A drone's battery tray hangs from the frame by two thin end walls, so it sways lengthwise. Between its two packs, which lie along the tray, there is a gap 4 mm wide. Use it for a piece that stops the sway.

The tray's floor is 2 mm thick, the frame plate above is 3 mm, and there are 84 mm between them. Both can have slots, up to 17 mm long, centred 31 mm either side of the middle. Packs and payload together weigh 4.2 kg; allow for 1 g lengthwise, 41 N. It is bonded in place, 60 a year, and should weigh little. Carbon sheet can't be cut here.

A thin panel standing in the gap is stiff in just the direction in which the end walls are weak. I rout it from 3 mm phenolic laminate, which leaves 1 mm of the gap free and can't short a damaged pack as bare metal could.

The panel is 76 mm long. Two 14 mm tabs at top and bottom pass through the slots and end flush with the far faces; bonded there, they carry the sway as shear.

The middle does little, so a 54 mm round window comes out, and the edges between the tabs stop 6 mm short of floor and frame. Beside the window two strips 11 mm wide remain. Even if each bent over half the panel's height, 20.5 N × 42 mm on 60 mm³ gives 14 MPa.

CAD program (CadQuery, mm):

```python
"""Tray spine. Stands between the packs, bonded in the tray's floor and the frame plate above, and keeps the tray from swaying. It lies flat here; y = 0 is the top of the tray's floor, and the lower tabs reach down to y = -2."""

import cadquery as cq

FRAME_T = 3  # the frame plate above the tray
TRAY_T = 2
TRAY_H = 86
SPINE_L = 76
SPINE_T = 3
SPINE_WINDOW_D = 54
SPINE_TAB = 14
SPINE_TAB_X = 31
SPINE_H = TRAY_H - TRAY_T

tabs = (
    cq.Workplane("XY")
    .pushPoints([(side * SPINE_TAB_X, (SPINE_H + FRAME_T - TRAY_T) / 2) for side in (1, -1)])
    .rect(SPINE_TAB, TRAY_T + SPINE_H + FRAME_T)
    .extrude(SPINE_T)
)
notches = (
    cq.Workplane("XY")
    .pushPoints([(0, y) for y in (0, SPINE_H)])
    .rect(2 * SPINE_TAB_X - SPINE_TAB, 4 * SPINE_T)
    .extrude(SPINE_T)
    .edges("|Z")
    .fillet(SPINE_T)
)
window = cq.Workplane("XY").moveTo(0, SPINE_H / 2).circle(SPINE_WINDOW_D / 2).extrude(SPINE_T)

spine = (
    cq.Workplane("XY")
    .moveTo(0, SPINE_H / 2)
    .rect(SPINE_L, SPINE_H)
    .extrude(SPINE_T)
    .union(tabs)
    .cut(notches)
    .cut(window)
)

result = spine
```
